Two opposed jaws lock a tool to a robot, 600 pieces a year. Datum: spigot axis, coupling face z = 0.

- Each jaw slides along y in a window 20 wide and 5 high, corners 2.05, floor at z -10 (-10.09 when locked), in a sprung spigot 31.3 across. Open, it must stay inside the spigot.
- Locked, it bears up under a hard steel lip of inner radius 15.75. The lip's underside is at z -5.28 there and falls outward at 20°. The groove behind reaches radius 18.1.
- A roller drives it out and back: rim 9.2 across and 2.4 high, hub 5 across and 4.9 high, centred on y 4.6, travelling from x -4.5 to 4.5. The opposite jaw's roller is its mirror image and touches it.

The lip presses each jaw down with 1,435 N. The drive for both should stay under 250 N. A tool may hang 0.75 mm low before locking. Paste-lubricated, friction about 0.12.

The jaw slides and rolls under high pressure, so it is O1 tool steel, milled, hardened to 58 HRC and ground on its faces and wedges.

It is 19.8 wide and 4.9 thick, with a nose radius of 15.4 that hides inside the spigot. It moves out 1.95 mm and reaches 1.6 mm under the lip. The 20° wedge is concentric with the lip in that position. A 45° lead, 1 mm deep, catches a low tool.

The lip pushes the jaw back with 1,435 x (tan 26.8° + 0.12) = 900 N. The cam therefore starts at 45° for quick travel, eases to about 15°, and clamps at 5.4°: 2 x 900 x 0.095 = 170 N for both jaws, before friction in the drive. Past the crest it falls slightly, so the load holds it shut.

A 1.1 mm tongue lies under the rim, or over it on the turned jaw, and the slot in it lets the hub draw the jaw back. Wedges on both faces let one piece, turned over, serve either side.

CAD program (FreeCAD, mm):

```python
"""Lock jaw. It has a wedge on both faces, so that one piece, turned over, serves both sides.

Drawn open, about the spigot's axis; z = 0 is the middle of its thickness, 7.55 below the coupling face.
"""

import FreeCAD as App
import Part
from FreeCAD import Vector
from math import atan2, cos, radians, sin, tan

STROKE = 9
WINDOW_W = 20
WINDOW_H = 5
CAM_PIN_X, CAM_PIN_Y = -STROKE / 2, 4.6
ROLLER_D = 2 * CAM_PIN_Y
HUB_D = 5
JAW_R, JAW_W, JAW_PLAY, JAW_EDGE_R = 15.4, WINDOW_W - 0.2, 0.1, 2
JAW_ROOT, TONGUE_T, TONGUE_R, HUB_RELIEF = (-0.5, -3.3), 1.1, 0.2, 0.1  # one jaw's tongue lies under the rollers' rims, the other's over them
JAW_STROKE, CAM_PLAY, CAM_BLENDS, OVERRUN = 2.05, 0.2, (5.2, 6.5, 10), 0.3  # cam, rollers and wedges run in MoS2 paste
CAM_KNEE, CAM_SHOULDER, CAM_CREST = 1.3, 3.2, 6.1  # the roller's travel at each bend of the cam
KNEE_SPREAD, SHOULDER_SPREAD, OVER_CENTRE = 1.3, 1.8, 0.025  # the jaw's travel there
RAMP_R, RAMP_ANGLE = 15.5, 20  # the wedge takes hold 0.27 before the coupling faces meet
LEAD_DEPTH, LEAD_ANGLE = 1, 45  # ahead of it, the lead catches a tool that hangs 0.75 low
JAW_H, JAW_OUT = WINDOW_H - JAW_PLAY, JAW_STROKE - CAM_PLAY / 2


def polygon_face(*points):
    return Part.Face(Part.makePolygon([Vector(*p) for p in (*points, points[0])]))


def rounded_wire(*corners):
    """A wire through corners (x, y), or (x, y, radius); its ends are plain."""
    points = [Vector(c[0], c[1], 0) for c in corners]
    edges, last = [], points[0]
    for i in range(1, len(points)):
        p = points[i]
        if len(corners[i]) == 3:
            r = corners[i][2]
            u = (points[i - 1] - p).normalize()
            v = (points[i + 1] - p).normalize()
            half = u.getAngle(v) / 2
            start, end = p + u * (r / tan(half)), p + v * (r / tan(half))
            middle = p + (u + v).normalize() * (r / sin(half) - r)
            edges.append(Part.LineSegment(last, start).toShape())
            edges.append(Part.Arc(start, middle, end).toShape())
            last = end
        else:
            edges.append(Part.LineSegment(last, p).toShape())
            last = p
    return Part.Wire(edges)


def bottom_edges(shape):
    bottom = min(v.Z for v in shape.Vertexes)
    return [e for e in shape.Edges if abs(e.CenterOfMass.z - bottom) < 1e-6]


def ramp_drop(r):
    """How far the locking wedge has fallen at radius r."""
    return (r - RAMP_R) * tan(radians(RAMP_ANGLE))


CAM_LINE = [(CAM_PIN_X + travel, CAM_PIN_Y - spread) for travel, spread in (
    (-OVERRUN, -OVERRUN * KNEE_SPREAD / CAM_KNEE), (CAM_KNEE, KNEE_SPREAD), (CAM_SHOULDER, SHOULDER_SPREAD),
    (CAM_CREST, JAW_STROKE + OVER_CENTRE), (STROKE + OVERRUN, JAW_STROKE))]


def cam_step():
    """What is milled away above the tongue; its wall, a roller's radius outside the path, is the cam."""
    reach, back = (ROLLER_D + CAM_PLAY) / 2, 2 * JAW_ROOT[1]
    slopes = [0, *[atan2(y1 - y0, x1 - x0) for (x0, y0), (x1, y1) in zip(CAM_LINE, CAM_LINE[1:])]]
    radii = [reach, *[blend - reach for blend in CAM_BLENDS]]
    wall = [(x - reach * sin((a + b) / 2) / cos((a - b) / 2), y + reach * cos((a + b) / 2) / cos((a - b) / 2), r)
            for (x, y), a, b, r in zip(CAM_LINE, slopes, slopes[1:], radii)]
    end = wall[-1][1] + (JAW_R - wall[-1][0]) * tan(slopes[-1])
    return Part.Face(rounded_wire((-JAW_R, back), (JAW_R, back), (JAW_R, end), *reversed(wall),
                                  (-JAW_R, wall[0][1]), (-JAW_R, back)))


def hub_slot():
    """Its outer side stands clear of the hub, which so takes none of the clamp."""
    path = [(x, y + HUB_RELIEF) for x, y in CAM_LINE]
    bends = [(x, y, r) for (x, y), r in zip(path[1:-1], CAM_BLENDS)]
    line = rounded_wire(path[0], *bends, path[-1])
    return Part.Face(line.makeOffset2D((HUB_D + CAM_PLAY) / 2 + HUB_RELIEF).Wires[0])


tip, face = JAW_R + JAW_STROKE + 0.5, JAW_H / 2
lead = JAW_R - LEAD_DEPTH / tan(radians(LEAD_ANGLE))
x = JAW_W / 2
axis = Vector(0, 0, 1)

jaw = polygon_face((-x, JAW_ROOT[0], -face), (x, JAW_ROOT[1], -face),
                   (x, JAW_R + 1, -face), (-x, JAW_R + 1, -face)).extrude(Vector(0, 0, JAW_H))
disc = polygon_face((0, 0, -face), (lead, 0, -face), (JAW_R, 0, LEAD_DEPTH - face),
                    (JAW_R, 0, face - LEAD_DEPTH), (lead, 0, face), (0, 0, face)).revolve(Vector(0, 0, 0), axis, 360)
jaw = jaw.common(disc)

bar = Part.makeBox(JAW_W, 2 * tip, JAW_H, Vector(-x, -tip, -face))
bar = bar.makeFillet(JAW_EDGE_R, [e for e in bar.Edges if abs(e.Length - 2 * tip) < 1e-6])
jaw = jaw.common(bar)

# the wedge faces, concentric with the bore when locked
wedge = polygon_face((RAMP_R, -JAW_OUT, face), (tip, -JAW_OUT, face - ramp_drop(tip)),
                     (tip, -JAW_OUT, face)).revolve(Vector(0, -JAW_OUT, 0), axis, 360)
jaw = jaw.cut(wedge).cut(wedge.mirror(Vector(0, 0, 0), axis))

# the wall's foot is as round as the rim allows, for the quench
step = cam_step().translated(Vector(0, 0, TONGUE_T - face)).extrude(Vector(0, 0, JAW_H))
step = step.makeFillet(TONGUE_R, bottom_edges(step))
jaw = jaw.cut(step)

slot = hub_slot().translated(Vector(0, 0, -JAW_H)).extrude(Vector(0, 0, 2 * JAW_H))
jaw = jaw.cut(slot)

result = jaw.removeSplitter()
Part.show(result)
```
